- Carries a wire feeder behind the elbow of a welding robot.
- Datum: the forearm's roll axis where it leaves the elbow's flat rear face; distances to the rear, to the side and down.
- Elbow: two M5 threads, 33 mm to each side and 57 mm down. They lie behind a 6 mm cover, whose outer side is the rear face and which the same screws clamp. Below them the rear face ends 72 mm down.
- A cable liner's flange, 48 mm across, sits on the axis.
- Feeder: 3.8 kg, foot 90 × 150 mm, centred 136 mm to the rear. It stands on an insulating pad whose underside must be 83 mm down, so that the wire runs on the axis.
- Feeder screws: four M6, on 74 mm across and 128 mm along. The feeder is live, so each screw stands in an insulating bush, which keeps the welding current off the shelf.
- The elbow swings at 169°/s and stops hard. Spatter.
- Needed: 120 a year.

The feeder hangs 136 mm out: 3.8 × 9.81 × 0.136 = 5.1 N m at rest. One bent strip of S235, 90 mm wide like the feeder's foot and 5 mm thick, sees 5,100 / 375 = 14 MPa at the bend. That leaves plenty for the jolts of a stopping arm.

Five millimetres also gives the four M6 threads five turns, so no nuts are needed under a live feeder.

The upright leg is 42 mm high. It starts 46 mm below the axis, well clear of the liner's flange, and holds the two M5 screws. They pull against the lower edge of the elbow's face, 15 mm below them, with about 170 N each at rest. The shelf runs 216 mm to the rear, 16 mm past the last screws.

It is laser-cut, bent once on a 6 mm inside radius, tapped and powder-coated.

The part in OpenSCAD (millimetres):

```openscad
// Feeder shelf. The origin is the brief's datum, with y up and z to the rear.

$fn = 96;
eps = 0.01;

SHELF_CLEARANCE = 5.5;  // M5
FEEDER_THREAD = 6;      // M6

ELBOW_REAR = -62;
ROLL_WHEEL_ROOM = 120;
ROLL_COVER_THICK = 6;

// top and underside from the roll axis, length from the elbow's rear face
SHELF_THICK = 5;
SHELF_HALF = 45;
SHELF_TOP = -46;
SHELF_DROP = -88;
SHELF_LONG = 216;
BEND_INSIDE = SHELF_THICK + 1;

FEEDER_BACK = 80;
FEEDER_PITCH = [74, 128];
FEEDER_Z = FEEDER_BACK - ELBOW_REAR - ROLL_COVER_THICK;

function polar(radius, degrees) = radius * [cos(degrees), sin(degrees)];

function arc(centre, radius, from, to, steps = 24) =
    [for (i = [0:steps]) centre + polar(radius, from + (to - from) * i / steps)];

SHELF_AT = polar(ROLL_WHEEL_ROOM / 2 + 6, -60);

// The bent strip from the side, as (y, z)
module strip_profile() {
    outside = BEND_INSIDE + SHELF_THICK;
    pivot = [SHELF_DROP + outside, outside];
    polygon(concat(
        [[SHELF_TOP, 0]],
        arc(pivot, outside, 270, 180),
        [[SHELF_DROP, SHELF_LONG], [SHELF_DROP + SHELF_THICK, SHELF_LONG]],
        arc(pivot, BEND_INSIDE, 180, 270),
        [[SHELF_TOP, SHELF_THICK]]
    ));
}

// Clearance holes for the screws into the roll cover
module shelf_holes() {
    for (side = [-1, 1])
        translate([side * SHELF_AT[0], SHELF_AT[1], -eps])
            cylinder(d = SHELF_CLEARANCE, h = SHELF_THICK + 2 * eps);
}

// Tapped holes, right through, for the feeder's foot
module feeder_holes() {
    for (a = [-1, 1], b = [-1, 1])
        translate([a * FEEDER_PITCH[0] / 2, SHELF_DROP + SHELF_THICK + eps, FEEDER_Z + b * FEEDER_PITCH[1] / 2])
            rotate([90, 0, 0])
                cylinder(d = FEEDER_THREAD, h = SHELF_THICK + 2 * eps);
}

difference() {
    rotate([90, 0, 90])
        linear_extrude(height = 2 * SHELF_HALF, center = true)
            strip_profile();
    shelf_holes();
    feeder_holes();
}
```
